The tail cone sits between a thruster's motor and its propeller, and keeps the water out round the turning shaft.

- Datum: the face of the motor's rear cap, distances measured aft unless stated.
- Cap: 52 mm across, chamfered to 50.6 mm at its face, with a 22 mm bore. A bearing's outer ring lies 6 mm inside it and must be kept there with 0.1 mm of play. Six M3 threads, 7 mm deep, on a 37 mm circle.
- Shaft: 9.98 mm ground track as far as 30 mm aft. A circlip sweeps 16.2 mm across, just behind the bearing.
- Two lip seals, 10 × 18 × 5 mm, good for 3 bar.
- An O-ring, 19 × 1.5 mm, seals the cone in the cap's bore.
- A 17 mm washer turns with the shaft from 30 to 35 mm; the propeller's 19 mm hub starts at 35 mm.
- Load: 143 N aft from the bearing. Water at 1 bar, salt and sandy.
- 300 a year.

Both seals face the water, so pressure pushes them forward. I give them a 3 mm web to lean on; at 1 bar that push is about 18 N. Their 18 mm bore is cut with the part held on its finished spigot, so seals and shaft run true.

The bore is 15 mm deep. The seals fill 10 mm of it, and the washer turns in its mouth with 0.5 mm all round, which keeps out coarse sand and thick line. Fishing line is often thinner than 0.5 mm and can slip through to the seals, so after a tangle take off the propeller and the washer and look. The cone is 33 mm long, 2 mm short of the hub, and swells from 20 to 50.5 mm to meet the cap.

A spigot 5.9 mm long traps the bearing and carries an O-ring, and its 17 mm room clears the circlip. Six M3 screws share the 143 N, 24 N each. Their heads sit in counterbores, with a spot face that removes the thin edge the curved skin would leave. Turned from 6061-T6 and anodised.

The part in CadQuery (millimetres):

```python
"""Tail cone. x runs forward from its rear end, so the cap's face lies at x = 33."""

import math
import cadquery as cq

EDGE = 0.4  # broken edge at the spigot's end
LEAD_L, LEAD_H = 1, 0.4  # lead-in of a bore that an O-ring or a seal passes
GROOVE_W = 2
GROOVE_H = 1.2
SPIGOT_PLAY = 0.04  # comes off the diameter of each spigot that has an O-ring
CLEAR = {3: 3.4, 4: 4.5, 5: 5.5}  # ISO 273 clearance holes
BEARING_D = 22
BEARING_PLAY = 0.1
SEAL_D = 18
TAIL_L = 33
TAIL_END_D = 20
TAIL_D = 50.5
TAIL_BULGE = (14, 20)  # a point of its arc
SEAL_BACK, TAIL_WEB, TAIL_HOLE = 15, 3, 11  # both seals face the water, which presses them against this web
TAIL_SPIGOT, TAIL_GROOVE_AT, TAIL_ROOM = 6, 2, 17  # the room clears the circlip
TAIL_M, TAIL_SCREWS, TAIL_PCD, TAIL_FIRST, TAIL_CBORE = 3, 6, 37, 20, 6
TAIL_GRIP = 14  # under the screws' heads
TAIL_MOUTH, TAIL_MOUTH_AT = 7, 18  # a spot face takes the feather edge off each counterbore


def around(radius, count, first):
    """(y, z) of places evenly spaced about the x axis."""
    return [(radius * math.cos(a), radius * math.sin(a)) for a in (math.radians(first + 360 * k / count) for k in range(count))]


def grooved(x, d):
    """The corners of an O-ring groove that begins at x in a spigot of diameter d, toward +x."""
    top, root = (d - SPIGOT_PLAY) / 2, d / 2 - GROOVE_H
    return [(x, top), (x, root), (x + GROOVE_W, root), (x + GROOVE_W, top)]


TAIL_HOLES = around(TAIL_PCD / 2, TAIL_SCREWS, TAIL_FIRST)
TAIL_ARC = [(0, TAIL_END_D / 2), TAIL_BULGE, (TAIL_L, TAIL_D / 2)]
TAIL_TOTAL = TAIL_L + TAIL_SPIGOT - BEARING_PLAY


def tail_spigot():
    spigot = (BEARING_D - SPIGOT_PLAY) / 2
    return [(TAIL_L, spigot), *grooved(TAIL_L + TAIL_GROOVE_AT, BEARING_D), (TAIL_TOTAL - EDGE, spigot), (TAIL_TOTAL, spigot - EDGE)]


def tail_bore():
    """From the front: the dry room round shaft and circlip, and the hole in the web."""
    return [(TAIL_TOTAL, TAIL_ROOM / 2), (SEAL_BACK + TAIL_WEB, TAIL_ROOM / 2), (SEAL_BACK + TAIL_WEB, TAIL_HOLE / 2)]


def seal_bore():
    """From the rear: lead-in, the seals' bore, and the web behind them."""
    return [(0, SEAL_D / 2 + LEAD_H), (LEAD_L, SEAL_D / 2), (SEAL_BACK, SEAL_D / 2), (SEAL_BACK, TAIL_HOLE / 2)]


def drills(x, d, length):
    """Cylinders at the screws' places, from x forward, or aft if the length is negative."""
    return cq.Workplane("YZ", origin=(x, 0, 0)).pushPoints(TAIL_HOLES).circle(d / 2).extrude(length)


cone = (
    cq.Workplane("XY")
    .moveTo(*TAIL_ARC[0])
    .threePointArc(*TAIL_ARC[1:])
    .polyline([*tail_spigot(), *tail_bore(), *reversed(seal_bore())], includeCurrent=True)
    .close()
    .revolve(360, (0, 0, 0), (1, 0, 0))
    .cut(drills(TAIL_L - TAIL_GRIP, TAIL_CBORE, -TAIL_L))
    .cut(drills(TAIL_L - TAIL_GRIP, CLEAR[TAIL_M], TAIL_GRIP))
    .cut(drills(TAIL_MOUTH_AT, TAIL_MOUTH, -TAIL_L))
)

result = cone
```
